The two halves of a pool robot's brush roller meet in the middle and need a common bearing there. Their stainless shaft ends are 8 mm thick and on one axis, stop 1 mm to each side of the middle plane, and step up to 10 mm at 9 mm from it. The rollers begin at 10 mm.

The bearing hangs from the hull: a pocket 9 mm wide along the shafts and 33 mm long has its ceiling 46.3 mm above the axis; it is about 8 mm deep at the rear and 1 mm at the front. The ceiling has two 3.9 mm screw holes, 12 mm before and behind the axis. Both halves turn at 78 rpm, at times unequally, in sandy pool water without grease. If both jam, about 33 N acts fore and aft at the axis. One per robot, 20,000 a year.

Acetal runs on wet stainless steel without grease, so bearing and hanger can be one moulding with no separate bush. The 8.3 mm bore goes right through a boss 16 mm wide, and each shaft end bears over 7 mm. The boss ends 1 mm short of the shafts' steps.

Between the rollers the hanger is only a plate, 3.6 mm thick, which leaves 8.2 mm to each roller. It widens from 12 mm at the axis to 24 mm at a level 14 mm below the pocket's ceiling, along with the bending: 33 N × 32.3 mm = 1,066 N mm there, over 346 mm³, is 3 MPa.

Two 7.6 mm posts thicken the top 14 mm of the plate and bear on the pocket's ceiling. They are cored 11.5 mm deep for 3.5 mm thread-forming screws from above. The mould parts in the plate's middle plane, and one slide forms both screw holes.

The part in CadQuery (millimetres):

```python
"""Brush support. Carries the inner ends of both brush shafts; z runs along them and y up."""

import math
import cadquery as cq

SIDES = (-1, 1)
DRAFT = 1
WHEEL_Y, AXLE_Z = 95, 82.5
BRUSH_ANGLE = -50
BRUSH_REACH = 58.5
SHAFT_D = 8


def from_front_axle(reach, angle):
    return WHEEL_Y + reach * math.cos(math.radians(angle)), AXLE_Z + reach * math.sin(math.radians(angle))


BRUSH_AT = from_front_axle(BRUSH_REACH, BRUSH_ANGLE)
SUPPORT_W, SUPPORT_TOP, SUPPORT_SCREW = 16, 77, 12


def taper_pin(at, way, d, length, draft=DRAFT):
    """A round boss or core pin that narrows from its root."""
    tip = d / 2 - length * math.tan(math.radians(draft))
    return cq.Solid.makeCone(d / 2, tip, length, cq.Vector(*at), cq.Vector(*way))


def pilot(at, way, screw, depth):
    """The cored hole for a thread-forming screw."""
    return taper_pin(at, way, 0.8 * screw, depth, 0.5)


top = SUPPORT_TOP + 7 - BRUSH_AT[1]
support = (
    cq.Workplane("XY")
    .polyline([(-6, 0), (6, 0), (SUPPORT_SCREW, top - 14), (SUPPORT_SCREW, top), (-SUPPORT_SCREW, top), (-SUPPORT_SCREW, top - 14)])
    .close()
    .extrude(1.8, both=True)
)
for s in SIDES:
    support = support.union(taper_pin((0, 0, 0), (0, 0, s), 14.4, SUPPORT_W / 2))

screw_bosses = (
    cq.Workplane("XZ", origin=(0, top, 0))
    .pushPoints([(s * SUPPORT_SCREW, 0) for s in SIDES])
    .circle(7.6 / 2)
    .extrude(14)
)
shaft_bore = cq.Workplane("XY").circle(SHAFT_D / 2 + 0.15).extrude(SUPPORT_W / 2, both=True)
support = support.union(screw_bosses).cut(shaft_bore)

for s in SIDES:
    support = support.cut(pilot((s * SUPPORT_SCREW, top, 0), (0, -1, 0), 3.5, 11.5))

result = support
```
